This is the lower half of a flash drive's closed case. It carries the circuit board, takes heat from it and bolts to a carrier.

Datum: middle of the lower rear edge; y forward, z up (mm).

- Outline 76 × 104.9; the cover rests on it at z = 6.3.
- Board 1.57 thick, underside at z = 2.965, held by M2 screws at x = -29.7 and 24, y = 3.5 and 95.5.
- Card edge 18.8 wide leaves the rear at x = -10.
- Cover posts, 4 across, end at (±20, 48.5), z = 1.9; M2 screws enter them from below.
- Heat pads 1 thick, squeezed 10 to 30% under the board: 19 × 19 at (-10, 24), 60 × 18 at (0, 62). Capacitors hang in the middle 13 × 9 of the first.
- Carrier: M3 threads in both sides at y = 7.4 and 97.5, z = 3.75; two 2 mm pegs enter the front by 3, at x = -30 and 35.5, z = 3.75.
- Light pipes, 1.4 across, enter the front at x = 20 and 23.6, z = 5.1.
- Pull of 50 N through the rear side screws.
- 200,000 a year.

Heat, threads and seats at several heights all call for one solid piece, so the base is die-cast in aluminium A380. The floor is 1.1 mm and the walls 1.2 mm at the rim, with 1° of draft outside and 4° inside.

A 1.2 mm wall would hold fewer than three turns of M3. Lugs 4.4 mm wide stand in the corners instead, and one is widened to 10.5 mm for the left peg. Side and peg holes are drilled after casting, so the die needs no side cores.

Four seats, 4.8 mm across, rise to the board. Two lower ones meet the cover's posts, with countersinks below for their screws. Raised beds stop at z = 2.2, which leaves 0.765 mm for each pad: a squeeze of 23.5%. The controller's bed has a pocket 0.35 mm deep, so that the pad can give way to the capacitors.

The rear wall is notched just over 20 mm wide for the card edge, and the front has two slots for the light pipes.

The model, in CadQuery:

```python
"""Base."""

from math import radians, tan
import cadquery as cq

drive_w, drive_l, drive_h = 76, 112.75, 7.5  # SFF-TA-1008 E3.S
tongue_x = -10
tongue_l = 7.85
board_t = 1.57
case_l, case_r, cover_t = drive_l - tongue_l, 1.5, 1.2
mid_z, seam_z = drive_h / 2, drive_h - cover_t
board_z, board_top = mid_z - board_t / 2, mid_z + board_t / 2
case_wall, case_floor, outer_draft, inner_draft, core_r = 1.2, 1.1, 1, 4, 0.5
board_play = 0.5
seat_d = 4.8
mouth_w = 20
mouth_play = 0.2
screw_xs, screw_ys = (-29.7, 24), (3.5, 95.5)
case_screws = [(screw_xs[i], screw_ys[j]) for i, j in ((0, 0), (1, 0), (1, 1), (0, 1))]
m2 = 2
m2_clear = 2.2
short_sink = 3.2
ties = [(-20, 48.5), (20, 48.5)]
tie_z = 1.9
m3 = 3
side_y = 7.4
side_ys = side_y, case_l - side_y  # the drive's four side threads
lug_w, lug_l, peg_lug = 4.4, 10.2, (10.5, 3.6)
sheet_r = 1
controller_at, controller_size, decoupling_room = (tongue_x, 24), (19, 19, 1.2), (13, 9, 0.35)
flash_xs = (-24, -8, 8, 24)
flash_y = 62
flash_size = (12, 18, 1)
pad_gap = seam_z - board_top - flash_size[2]
flash_row = flash_xs[-1] - flash_xs[0] + flash_size[0], *flash_size[1:]
lamp_xs = (20, 23.6)
lamp_z = 5.1
peg_xs = (-30, 35.5)
peg_hole = 2.1
peg_depth = 3.6
pipe_d = 2


def rounded_rect(w, l, r):
    return cq.Sketch().rect(w, l).vertices().fillet(r)


def case_room():
    """The inside of the case, clear of the lugs for the side threads and the pegs."""
    side, lug_x = drive_w / 2 - case_wall, drive_w / 2 - lug_w
    front, back = case_wall, case_l - case_wall
    peg_x, peg_y = peg_lug[0] - drive_w / 2, case_l - peg_lug[1]
    points = [
        (-lug_x, front),
        (lug_x, front),
        (lug_x, lug_l),
        (side, lug_l),
        (side, case_l - lug_l),
        (lug_x, case_l - lug_l),
        (lug_x, back),
        (peg_x, back),
        (peg_x, peg_y),
        (-lug_x, peg_y),
        (-lug_x, case_l - lug_l),
        (-side, case_l - lug_l),
        (-side, lug_l),
        (-lug_x, lug_l),
    ]
    seam = cq.Wire.makePolygon([cq.Vector(x, y, seam_z) for x, y in points], close=True)
    seam = seam.fillet2D(1, seam.Vertices())
    depth = seam_z - case_floor
    floor = seam.offset2D(-depth * tan(radians(inner_draft)), "intersection")[0]
    return cq.Solid.makeLoft([seam, floor.translate(cq.Vector(0, 0, -depth))], True)


def base_block():
    return (
        cq.Workplane("XY", origin=(0, case_l / 2, seam_z))
        .placeSketch(rounded_rect(drive_w, case_l, case_r))
        .extrude(-seam_z, taper=outer_draft)
    )


drilled = True

base = base_block().cut(case_room())
base = base.edges(
    cq.selectors.BoxSelector((-drive_w, -1, case_floor - 0.01), (drive_w, case_l + 1, case_floor + 0.01))
).fillet(core_r)

for places, top in ((case_screws, board_z), (ties, tie_z)):  # seats of the board and of the cover's posts
    height = top - case_floor
    for x, y in places:
        base = base.union(
            cq.Workplane(
                obj=cq.Solid.makeCone(
                    seat_d / 2 + height * tan(radians(inner_draft)), seat_d / 2, height, cq.Vector(x, y, case_floor)
                )
            )
        )

for at, (w, l, _) in ((controller_at, controller_size), ((0, flash_y), flash_row)):  # beds of the lower pads
    base = base.union(
        cq.Workplane("XY", origin=(*at, case_floor))
        .placeSketch(rounded_rect(w + 3, l + 3, 3))
        .extrude(board_z - pad_gap - case_floor, taper=45)
    )

# the pad gives way here to the capacitors under the controller
base = base.cut(
    cq.Workplane("XY", origin=(*controller_at, board_z - pad_gap))
    .placeSketch(rounded_rect(*decoupling_room[:2], sheet_r))
    .extrude(-decoupling_room[2])
)

# notch for the card edge
flare = drive_h * tan(radians(outer_draft))
base = base.cut(
    cq.Workplane("XZ", origin=(tongue_x, 0, board_z - mouth_play))
    .polyline(
        [
            (-mouth_w / 2, 0),
            (mouth_w / 2, 0),
            (mouth_w / 2 + flare, drive_h),
            (-mouth_w / 2 - flare, drive_h),
        ]
    )
    .close()
    .extrude(-case_wall - board_play)
)

for x in lamp_xs:
    lamp_bottom = lamp_z - pipe_d / 2
    base = base.cut(
        cq.Workplane("XY", origin=(x, case_l - 2 * case_wall, lamp_bottom)).box(
            pipe_d, 2 * case_wall, seam_z - lamp_bottom, centered=(True, False, False)
        )
    )

if drilled:
    base = base.cut(cq.Workplane("XY").pushPoints(case_screws).circle(m2 / 2).extrude(board_z))
    base = (
        base.copyWorkplane(cq.Workplane(cq.Plane((0, 0, 0), (1, 0, 0), (0, 0, -1))))
        .pushPoints([(x, -y) for x, y in ties])
        .cskHole(m2_clear, short_sink, 90, tie_z)
    )
    for side in (-1, 1):
        base = base.cut(
            cq.Workplane("YZ", origin=(side * drive_w / 2, 0, mid_z))
            .pushPoints([(y, 0) for y in side_ys])
            .circle(m3 / 2)
            .extrude(-side * (lug_w + 0.5))
        )
    base = base.cut(
        cq.Workplane("XZ", origin=(0, case_l, mid_z))
        .pushPoints([(x, 0) for x in peg_xs])
        .circle(peg_hole / 2)
        .extrude(peg_depth + 0.5)
    )

result = base
```
